Each rover carries its name and number on the front, where people in the test hall can read it. We need a plate for that, two a year.

What it meets:
- A flat skin of 1.52 mm anodised aluminium sheet, with four M3 clinch nuts flush in it at (±35.5, ±20.5) mm from the plate's centre.
- Button-head M3 screws, heads 5.7 mm across.
- On one side the flat ends 46 mm from the centre, where the skin bends away.

The plate carries no load, but it gets sand, wiping and the odd knock. Its edges must not catch a cloth or a hand. It should match the skin's colour and be replaceable when a rover is renamed.

With no load to carry, the plate only has to stay flat and look like the skin. So I cut it from the same 1.52 mm 5052 sheet and anodise it in the same colour; it then needs no stock of its own.

The size follows from the screws. At 82 x 52 mm there are 5.5 mm from each hole's centre to the edge, so a 5.7 mm head sits wholly on the plate with more than 2 mm round it. The long side ends 41 mm from the centre, 5 mm before the bend. Corners of 4 mm radius don't catch. The front edge stands 1.52 mm proud of the skin and would catch if it stayed as sharp as the laser leaves it, so it is broken by 0.4 mm all round, after cutting and before anodising.

The holes are 3.8 mm for M3, because clinch nuts in bent sheet stray a little. Laser cutting makes outline and holes together, and there is nothing to bend.

A blank plate wouldn't do its job. So name and number are engraved for each rover, 0.3 mm deep before anodising, and filled after it with black paint, which stands out from the skin's colour and outlasts wiping. Between the upper and lower screw heads there are 35 mm; two lines of letters 14 mm high with 5 mm between them take 33 mm. A line may be 72 mm long, which holds about five letters of that height; a longer name comes out smaller. ROVER and 1 stand in the program until each rover's own name and number take their place.

The model, in build123d:

```python
"""Name plate."""

from build123d import *

LOOSE = {3: 3.8, 4: 4.8, 5: 6, 6: 7}  # in bent sheet, whose holes stray further


def grid(xs, ys):
    return [(x, y) for x in xs for y in ys]


SKIN = 1.52
PLATE_L = 82
PLATE_H = 52
PLATE_SCREWS = grid((-35.5, 35.5), (-20.5, 20.5))
thickness = SKIN
EDGE = 0.4  # breaks the front edge, so that it doesn't catch
NAME, NUMBER = "ROVER", "1"  # stand-ins: each rover's own go here
LETTER_H, LINE_GAP, LINE_L = 14, 5, 72  # between the screw heads; a longer line is drawn smaller
ENGRAVED = 0.3  # filled with black paint after anodising

with BuildPart() as plate:
    with BuildSketch():
        RectangleRounded(PLATE_L, PLATE_H, 4)
        with Locations(*PLATE_SCREWS):
            Circle(LOOSE[3] / 2, mode=Mode.SUBTRACT)
    extrude(amount=thickness)
    chamfer(plate.faces().sort_by(Axis.Z)[-1].outer_wire().edges(), EDGE)
    with BuildSketch(Plane.XY.offset(thickness)):
        for words, way in ((NAME, 1), (NUMBER, -1)):
            size = Text(words, 10, mode=Mode.PRIVATE).bounding_box().size
            with Locations((0, way * (LETTER_H + LINE_GAP) / 2)):
                Text(words, 10 * min(LETTER_H / size.Y, LINE_L / size.X), align=(Align.CENTER, Align.CENTER))
    extrude(amount=-ENGRAVED, mode=Mode.SUBTRACT)

result = plate.part
```
